Under each end of a drone's parcel chute, a hinged support holds the carton in flight and swings 90° down to let it fall on the ground.

Origin on the hinge axis at mid-width; x away from the carton, y along the hinge, z up; mm.
- The carton's underside is at z −23. Its end is at x −14, its sides at y ±130.
- Two fixed pins carry the support through flanged bushes with a 5.5 seat. The flanges bear on inward faces at y ±134.75.
- A link drives it at one side only, through a block that stands on the support: two M3 screws from below at (0, 113) and (8, 113). Shut, the link pushes the block down at y 120, on a line that passes 13.5 from the axis.
- Open, nothing may hang more than 45 below the axis.

Design load: 75 N down, spread along the carton's edge and centred at x −26. Weather: light rain. 100 a year.

Because the link holds one side only, the load twists the support: 75 N × 26 mm = 1.95 N m. Twist therefore adds to the sag, but bending sets the thickness.

I cut it from 5052 aluminium and bend up a cheek at each end. The ledge is 50 mm wide and 2.5 mm thick, so its torsion constant is 50 × 2.5³ / 3 = 260 mm⁴. Over the 250 mm from the link to the far cheek it twists about 2°, and the tip sags 1.4 mm. In 1.5 mm sheet that would be 4.6 times as much. Bending between the cheeks counts for more. At mid-width the carton gives 75 × 269.5 / 8 = 2530 N mm. The link pushes down with 1950 / 13.5 = 144 N, 14.75 mm from its cheek, and adds 144 × 14.75 / 2 = 1060 N mm. On 52 mm³ that makes 69 MPa, which the sheet bears. If the cheeks tilt freely, the middle sags 4.2 mm under the carton and 2.1 mm more under the link's thrust, 6.3 mm in all; in 1.5 mm sheet it would be 29 mm.

The ledge reaches to x −38, which is 24 mm under the carton; open, it hangs 38 mm below the axis. The cheeks taper toward the tip. The inside bend radius is 2.5 mm, equal to the sheet. Both bush seats are reamed in line after bending, so the hinge doesn't bind.

The model, in CadQuery:

```python
"""Latch. A ledge with two cheeks; its hinge is the y axis."""

import cadquery as cq

CLEAR = {3: 3.4, 4: 4.5}
PARCEL_Z = 82
RAIL_Y = 133
HINGE_Z = 105
LATCH_T, LATCH_R = 2.5, 2.5  # bending between the cheeks sets the thickness; the link holds a ledge at one end only, so the sheet takes the twist too
LEDGE_Z = PARCEL_Z - HINGE_Z
LATCH_CHEEK = [(-38, LEDGE_Z - LATCH_T), (12, LEDGE_Z - LATCH_T), (12, 2), (6, 10), (-11, 10), (-38, -17)]  # from the hinge
BUSH, WASHER, LATCH_PLAY = (4, 5.5, 4, 9.5, 0.75), (7, 3.2, 0.5), 0.5  # bore, seat, length, flange and its thickness; ISO 7089 M3
CHEEK_Y = RAIL_Y + WASHER[2] + LATCH_PLAY + BUSH[4]
LUG = (24, 8, 16)
LUG_SCREWS = (0, 8)
PIN_L = 6
LINK_Y = 120  # beside a cheek, so that nearly all of the link's thrust goes into the hinge there and bends the ledge less
LINK_FACE = LINK_Y - PIN_L / 2

out, low = CHEEK_Y + LATCH_T, LEDGE_Z - LATCH_T


def trough(half_width, bottom, radius):
    """A long block along x, rounded along its two lower edges."""
    return (
        cq.Workplane("XY", origin=(0, 0, bottom))
        .box(4 * -low, 2 * half_width, 2 * -low, centered=(True, True, False))
        .edges("|X and <Z")
        .fillet(radius)
    )


sheet = trough(out, low, LATCH_R + LATCH_T).cut(trough(CHEEK_Y, LEDGE_Z, LATCH_R))

cheek = (
    cq.Workplane("XZ")
    .polyline(LATCH_CHEEK)
    .close()
    .extrude(out, both=True)
    .edges("|Y")
    .filter(lambda e: e.Center().z > -10)
    .fillet(4)
)
hinge = cq.Workplane("XZ").circle(BUSH[1] / 2).extrude(out + 1, both=True)
screws = (
    cq.Workplane("XY", origin=(0, LINK_FACE - LUG[1] / 2, LEDGE_Z))
    .pushPoints([(x, 0) for x in LUG_SCREWS])
    .circle(CLEAR[3] / 2)
    .extrude(-LATCH_T)
)

result = sheet.intersect(cheek).cut(hinge).cut(screws)
```
